At the lower end of a lunar drill's mast a wire turns round a pulley. A pair of these parts, one on each side, holds the pulley. Four a year.

Datum: the mast's lower end and its centre line.
- Mast: square aluminium tube, 30 mm outside, 2 mm wall. The parts lie on two opposite faces and stay on for good.
- Pulley axis: 18 mm beyond the end, 11.5 mm off the centre line. The axle's ends are 6.04 mm across and must not turn.
- Pulley: 28 mm across, for 1 mm wire. A 3 mm pin between the two parts must keep slack wire in the groove.
- The wire pulls with 200 N at most on each strand, both toward the mast.
- While drilling, the ground is 50 mm beyond the mast's end.

Two strands at 200 N put 400 N on the axle, 200 N a plate. A flat plate carries that in its own plane, so I cut it by laser from 3 mm 7075.

It overlaps the mast by 34 mm, where it is bonded and held by two rivets 18 mm apart. The axle sits 18.5 mm to the side of the rivet line, so they also resist 200 N x 18.5 mm = 3.7 N m. Even without glue each rivet would carry only about 230 N.

The axle's hole is reamed to 6 mm for a press fit. The keeper pin is pressed into a 2.98 mm hole, 15.8 mm from the axle on the far side from the mast. That leaves 0.3 mm between pin and pulley, too little for a 1 mm wire.

Round the axle the outline has a 20 mm radius, just enough to leave 2.7 mm of metal outside the pin's hole. It ends 38 mm beyond the mast, 12 mm clear of the ground.

CAD program (build123d, mm):

```python
"""Pulley plate."""

import math
from build123d import *

RIVET_HOLE = 4.1
DOWEL_PRESS = 2.98
MAST_PLATE_T = 3
PULLEY_RIVETS = (8, 26)
RIVET_X = -7
WHEEL_BEYOND = 18
WIRE_R = 11.5
AXLE_END = 6
KEEPER_AT = 15.8
CUT = Mode.SUBTRACT


def sin(angle):
    return math.sin(math.radians(angle))


def cos(angle):
    return math.cos(math.radians(angle))


def polar(r, angle):
    return r * cos(angle), r * sin(angle)


def joined(corners):
    """The face inside corners, each a point or an arc's three points, counter-clockwise."""
    edges = []
    for corner, after in zip(corners, corners[1:] + corners[:1]):
        if len(corner) == 3:
            edges.append(Edge.make_three_point_arc(*corner))
        if (corner[-1] - after[0]).length > 1e-6:
            edges.append(Edge.make_line(corner[-1], after[0]))
    face = Face(Wire(edges))
    return face if face.normal_at().Z > 0 else -face


def around(*circles):
    """An outline drawn taut, counter-clockwise, round circles (x, y, r); a negative r is a hollow."""
    ways = [math.degrees(math.atan2(b[1] - a[1], b[0] - a[0]) - math.acos((a[2] - b[2]) / math.dist(a[:2], b[:2]))) for a, b in zip(circles, circles[1:] + circles[:1])]
    corners = []
    for (x, y, r), start, end in zip(circles, ways[-1:] + ways, ways):
        sweep = (end - start) % 360 - 360 * (r < 0)
        corners.append([Vector(x, y) + Vector(*polar(r, start + sweep * k)) for k in ((0, 0.5, 1) if r else (0,))])
    return joined(corners)


def bore(d, depth):
    """A hole from z = 0 down."""
    return Solid.make_cylinder(d / 2, depth, Plane.XY.offset(-depth))


rivets = PULLEY_RIVETS
r = KEEPER_AT + 4.2
holes = [bore(AXLE_END, MAST_PLATE_T), Pos(0, -KEEPER_AT) * bore(DOWEL_PRESS, MAST_PLATE_T)]

root = rivets[1] + 4
with BuildPart() as plate:
    with BuildSketch():
        add(around((11, root, 4), (-11, root, 4), (-13, 0, 2), (WIRE_R, -WHEEL_BEYOND, r)))
        with Locations(*[(RIVET_X, y) for y in rivets]):
            Circle(RIVET_HOLE / 2, mode=CUT)
    extrude(amount=MAST_PLATE_T)
    with Locations((WIRE_R, -WHEEL_BEYOND, MAST_PLATE_T)):
        add(holes, mode=CUT)

result = plate.part
```
